Two joints of a robot's shoulder cross at right angles, and this part hangs the second on the output of the first, with up to 203 N m about either axis. From the point where the axes cross, the first output faces it at 106 mm, with a 22 mm pilot, eight M5 threads on a 40 mm circle and a 4 mm dowel, and must stay within reach of a key; the second joint, 88 mm across down to 42 mm behind its output and 72 mm from there on, has its output 52 mm in front, a 68 mm pilot, a flange face 9 mm behind that output that takes eight M4 screws on an 80 mm circle and a 4 mm dowel, and a board that ends 42 mm behind the crossing. A lid closes the back at 44.5 mm with four M2.5 screws on a 93.1 mm circle, covers take two M3 on the arm toward the first joint and two on the body round the second, a 5 mm cable bundle passes between the joints, and 300 are made a year.

The brief asks for two accurate seats at right angles, so I mill both in one block of 6061-T6.

A barrel of 98 mm slips over the second joint. Its 88.2 mm bore leaves 0.1 mm for heat paste round the joint's wide part and 8.1 mm for the cables round its narrow one, and the 4.9 mm wall still takes the lid's M2.5 threads. An 8 mm front wall carries the 68 mm pilot and sinks the M4 heads.

A round neck, 60 mm outside and 50 mm inside, runs to a 7 mm floor on the first output. Each M5 there passes 203 / (8 × 0.02) = 1,270 N. The neck's bore runs on through the far side of the barrel, so a straight driver reaches these screws before the second joint goes in. Afterwards a key goes in by four windows of 34 × 26 mm, in the neck's front, its back and both flanks, and turns the two screws next to each. One window alone serves only its own two: at the other six the key swings less than 30°, and a hexagon needs 60°. The four posts left between the windows are 16 mm wide and 5 mm thick. At 203 N m about the neck each takes 203 / (4 × 0.0275) = 1,850 N; held at both ends over 34 mm, it bends at 1,850 × 17 / (5 × 16² / 6) = 147 MPa, and 6061-T6 yields at 276 MPa.

Fillets of 10 mm join the neck's flanks to the barrel; in front and behind, the two meet in a square corner. The covers' threads on the neck sit at its solid floor.

The model, in CadQuery:

```python
"""Shoulder housing.

The origin lies in the second joint's output face, which looks along +z; the axes cross at z = -52, and the first joint lies toward +x.
"""

import math
import cadquery as cq

J1_FACE, J2_FACE = 106, 52  # output faces from the shoulder centre
PITCH = {2.5: 0.45, 3: 0.5}
CLEAR = {4: 4.5, 5: 5.5}
SINK = {4: 7.5}
SNUG = 0.02
LEAD = 0.5
RUNNING_GAP, PASTE_GAP = 1, 0.1  # the output face stands this far out of the fixed wall; heat paste fills the gap between a joint and its frame

# the joint
d, pilot, wall = 88, 68, 8
bolt, bolts, bolt_pcd = 4, 8, 80
hub, hubs, hub_pcd = 5, 8, 40
dowel = 4
seat = RUNNING_GAP + wall
bore, barrel = d + 2 * PASTE_GAP, d + 10
clock_angle = 11.25 + 90  # of the dowel on the fixed side
lid_pcd = (bore + barrel) / 2

# the housing
TUBE_HEAD = 22
HUB_FLOOR = 7
NECK_WALL = 5
NECK_FILLET = 10
LID_ANGLES = (45, 135, 225, 315)
KEY_WINDOW, KEY_WINDOW_L = 26, 34  # the windows in a neck: a key turns the hub screws next to each while the next joint stays in
centre, reach, length = J2_FACE, J1_FACE, 96.5
neck_bore, flank, rim = 50, 31, 2.5
neck_r = neck_bore / 2 + NECK_WALL
window = reach - HUB_FLOOR - 4 - KEY_WINDOW_L / 2
DOWEL_SLOT = 1
STUD_L = 5
DRUM_SCREW_Y = 27
DRUM_SCREW_ANGLE = 208
BARREL_SCREW_X, BARREL_SCREW_ANGLE = 101.5, 45


def polar(r, angle):
    return r * math.cos(math.radians(angle)), r * math.sin(math.radians(angle))


def core_depth(m, depth):
    return depth + math.ceil(4 * PITCH[m]) / 2


def tapped(m, mouths, depth):
    """A blind thread, and the core hole that runs on under it."""
    thread = mouths.circle(m / 2).extrude(depth)
    core = mouths.circle((m - PITCH[m]) / 2).extrude(core_depth(m, depth))
    return thread.union(core)


# Barrel
housing = (
    cq.Workplane("XY", origin=(0, 0, -length))
    .circle(barrel / 2)
    .extrude(length - RUNNING_GAP)
    .faces(">Z").edges().chamfer(rim)
)

# Neck: a square root that flows into the barrel, then a round stem
fillet_y = flank + NECK_FILLET
fillet_x = math.sqrt((barrel / 2 + NECK_FILLET) ** 2 - fillet_y ** 2)
share = barrel / 2 / (barrel / 2 + NECK_FILLET)
neck_end = barrel / 2 + 1
neck = (
    cq.Workplane("XY", origin=(0, 0, -centre))
    .moveTo(neck_end, -flank)
    .lineTo(neck_end, flank)
    .lineTo(fillet_x, flank)
    .tangentArcPoint((fillet_x * share, fillet_y * share), relative=False)
    .threePointArc((-barrel / 2, 0), (fillet_x * share, -fillet_y * share))
    .tangentArcPoint((fillet_x, -flank), relative=False)
    .close()
    .extrude(neck_r + 1, both=True)
)
stem = cq.Workplane("YZ", origin=(0, 0, -centre)).circle(neck_r).extrude(reach)
housing = housing.union(neck).union(stem)

# The bore that a joint slides into, and its pilot
joint_seat = (
    cq.Workplane("XZ")
    .polyline([
        (0, 0), (pilot / 2, 0), (pilot / 2, LEAD - seat), (pilot / 2 + LEAD, -seat),
        (bore / 2, -seat), (bore / 2, LEAD - length), (bore / 2 + LEAD, -length), (0, -length),
    ])
    .close()
    .revolve(360, (0, 0), (0, 1))
)
housing = housing.cut(joint_seat)

# The sunk screws that hold the joint
housing = (
    housing.copyWorkplane(cq.Workplane("XY", origin=(0, 0, -RUNNING_GAP)))
    .polarArray(bolt_pcd / 2, 180 / bolts, 360, bolts)
    .cboreHole(CLEAR[bolt], SINK[bolt], bolt + 0.3, depth=wall)
)

# The slot for the dowel that clocks a joint; it points to the axis, and leaves the centring to the pilot
clock_slot = (
    cq.Workplane("XY", origin=(0, 0, -RUNNING_GAP))
    .pushPoints([polar(bolt_pcd / 2, clock_angle)])
    .slot2D(DOWEL_SLOT / 2 + dowel + SNUG, dowel + SNUG, clock_angle)
    .extrude(-wall)
)
housing = housing.cut(clock_slot)

# Neck bore and hub pilot; the bore runs out through the barrel, for a straight driver
neck_passage = (
    cq.Workplane("XZ", origin=(0, 0, -centre))
    .polyline([
        (-barrel, 0), (-barrel, neck_bore / 2), (reach - HUB_FLOOR, neck_bore / 2), (reach - HUB_FLOOR, TUBE_HEAD / 2),
        (reach - LEAD, TUBE_HEAD / 2), (reach, TUBE_HEAD / 2 + LEAD), (reach, 0),
    ])
    .close()
    .revolve(360, (0, 0), (1, 0))
)
housing = housing.cut(neck_passage)

# Screw holes and dowel hole for the output of the joint before
hub_plane = cq.Plane(origin=(reach, 0, -centre), xDir=(0, 0, 1), normal=(-1, 0, 0))
hub_screws = (
    cq.Workplane(hub_plane)
    .polarArray(hub_pcd / 2, 180 / hubs, 360, hubs)
    .circle(CLEAR[hub] / 2)
    .extrude(HUB_FLOOR)
)
hub_dowel = (
    cq.Workplane(hub_plane)
    .center(-hub_pcd / 2, 0)
    .circle((dowel + SNUG) / 2)
    .extrude(HUB_FLOOR)
)
housing = housing.cut(hub_screws).cut(hub_dowel)

for plane in ("XY", "XZ"):  # windows in front and back, then in both flanks: two hub screws to each
    housing = housing.cut(
        cq.Workplane(plane, origin=(window, 0, -centre))
        .slot2D(KEY_WINDOW_L, KEY_WINDOW)
        .extrude(neck_r + 1, both=True)
    )

# Lid screws
lid_mouths = cq.Workplane("XY", origin=(0, 0, -length)).pushPoints([polar(lid_pcd / 2, a) for a in LID_ANGLES])
housing = housing.cut(tapped(2.5, lid_mouths, 7))

# The M3 holes for shell screws: blind in the neck, through the wall in the barrel
for angle in (BARREL_SCREW_ANGLE, -BARREL_SCREW_ANGLE):
    inward = cq.Plane(origin=(BARREL_SCREW_X, 0, -centre), xDir=(1, 0, 0), normal=(0, *polar(1, angle)))
    mouth = cq.Workplane(inward).workplane(offset=-(neck_r + 1))
    housing = housing.cut(tapped(3, mouth, STUD_L + 2))

outward = cq.Plane(origin=(0, 0, -centre), xDir=(0, 0, 1), normal=(*polar(1, DRUM_SCREW_ANGLE), 0))
drum_screws = (
    cq.Workplane(outward)
    .workplane(offset=barrel / 2 + 1)
    .pushPoints([(DRUM_SCREW_Y, 0), (-DRUM_SCREW_Y, 0)])
    .circle(3 / 2)
    .extrude(-(NECK_WALL + 2))
)
housing = housing.cut(drum_screws)

result = housing
```
